A vehicle seat stands on four posts while a robot tightens a bolt in its side with 55 Nm. That torque tries to lift one end of the seat off its posts, which are 390 mm apart. Each post needs a holder for a hand-operated index plunger whose pin locks the seat's rail.

Datum: the centre of the post's inner face, at its top edge. The post is 44 mm wide, with M6 threads 15 and 40 mm below the datum. The rail rests on the post's top, and its side begins 2.5 mm further outboard than the post's inner face. It has a 6 mm hole 15 mm to one side and 14 mm up. The plunger has an M10 × 1 thread 17 mm long, and its 5 mm pin comes out another 5 mm.

At four a machine this makes 160 a year. Indoor use, handled at every seat.

55 Nm over 390 mm is 141 N of lift, which two posts share. That is small, so position counts more than strength: the pin must meet its hole each time.

The cheek is a flat plate of 6061, 15 mm thick, screwed to the post's inner face and standing 28 mm above its top. The thickness comes from the plunger. Its thread is 17 mm long, so it ends 2 mm past the plate and 0.5 mm short of the rail, and the pin enters the rail by 4.5 mm.

The M10 × 1 hole lies 15 mm to the side and 14 mm up, with at least 8 mm of metal around it; hence the 56 mm width. Two 6.6 mm holes, 15 and 40 mm down, keep the plate from turning under the sideways offset, and the lower edge is 12 mm beyond the last one. They leave an M6 screw 0.3 mm of play each way. Over their 25 mm pitch, that can put the pin, 29 mm above the upper one, 0.3 + 29 × 0.6 / 25 = 1.0 mm off sideways, and its hole in the rail allows only 0.5 mm. So the screws are tightened with a seat on the posts and the pin in the middle of its hole.

Laser cutting gives the outline, then the holes are drilled and tapped. The metal stays bare, which is enough indoors. Flat and symmetrical but for one hole, it fits all four posts.

CAD program (build123d, mm):

```python
"""Nest cheek. Y points up and the face at z = 15 lies on the post, so the brief's datum is at (0, 0, 15)."""

from functools import cache
from types import SimpleNamespace as Sizes
from build123d import *

def grid(us, vs):
    return [(u, v) for u in us for v in vs]


def both(size, middle=0):
    return middle - size, middle + size


CLEAR = {3: 3.4, 4: 4.5, 5: 5.5, 6: 6.6, 8: 9, 10: 11, 12: 13.5, 16: 17.5}  # ISO 273, medium
NEST = Sizes(posts=grid(both(222), (-150, 240)), height=130, side=44, pin=12, cheek=15, screws=(-15, -40), lock=(15, 14))
CUT = Mode.SUBTRACT
MIDDLE = [(0, 0)]


def across(axis, at=0):
    return {"X": Plane.YZ.offset(at), "Y": Plane.XZ.offset(-at), "Z": Plane.XY.offset(at)}[axis]


def spot(axis, at, place=(0, 0)):
    return across(axis, at).from_local_coords(place)


def pad(sketch, start, end, axis="Z", mode=Mode.ADD):
    extrude(across(axis, start) * sketch, abs(end - start), dir=spot(axis, end - start).normalized(), mode=mode)


def rod(d, start, end, axis="Z", at=MIDDLE, mode=Mode.ADD):
    with BuildSketch() as circles:
        with Locations(*at):
            Circle(d / 2)
    pad(circles.sketch, start, end, axis, mode)


def bore(d, start, end, axis="Z", at=MIDDLE):
    rod(d, start, end, axis, at, CUT)


def oblong(u, v, radius=0):
    return outline([(u[0], v[0]), (u[1], v[0]), (u[1], v[1]), (u[0], v[1])], radius)


def outline(points, radius=0, voids=()):
    def anticlockwise(loop):
        return loop if sum(a[0] * b[1] - a[1] * b[0] for a, b in zip(loop, [*loop[1:], loop[0]])) > 0 else loop[::-1]

    with BuildSketch() as shape:
        Polygon(*anticlockwise(points), align=None)
        if radius:
            fillet(shape.vertices(), radius)
        for void in voids:
            Polygon(*anticlockwise(void), align=None, mode=CUT)
    return shape.sketch


def block(x, y, z, radius=0, axis="Z", mode=Mode.ADD):
    """A box between pairs of coordinates, with its edges along the axis rounded."""
    u, v, w = {"X": (y, z, x), "Y": (x, z, y), "Z": (x, y, z)}[axis]
    pad(oblong(u, v, radius), *w, axis, mode)


PLUNGER = Sizes(m=10, pitch=1, thread=17, pin=5)


@cache
def make_nest_cheek():
    with BuildPart() as cheek:  # its plunger enters the seat's rail and keeps the tightening torque from tipping the seat
        block(both(28), (-52, 28), (0, NEST.cheek), 5)
        bore(CLEAR[6], 0, NEST.cheek, at=grid((0,), NEST.screws))
        bore(PLUNGER.m, 0, NEST.cheek, at=[NEST.lock])
    return cheek.part


result = make_nest_cheek()
```
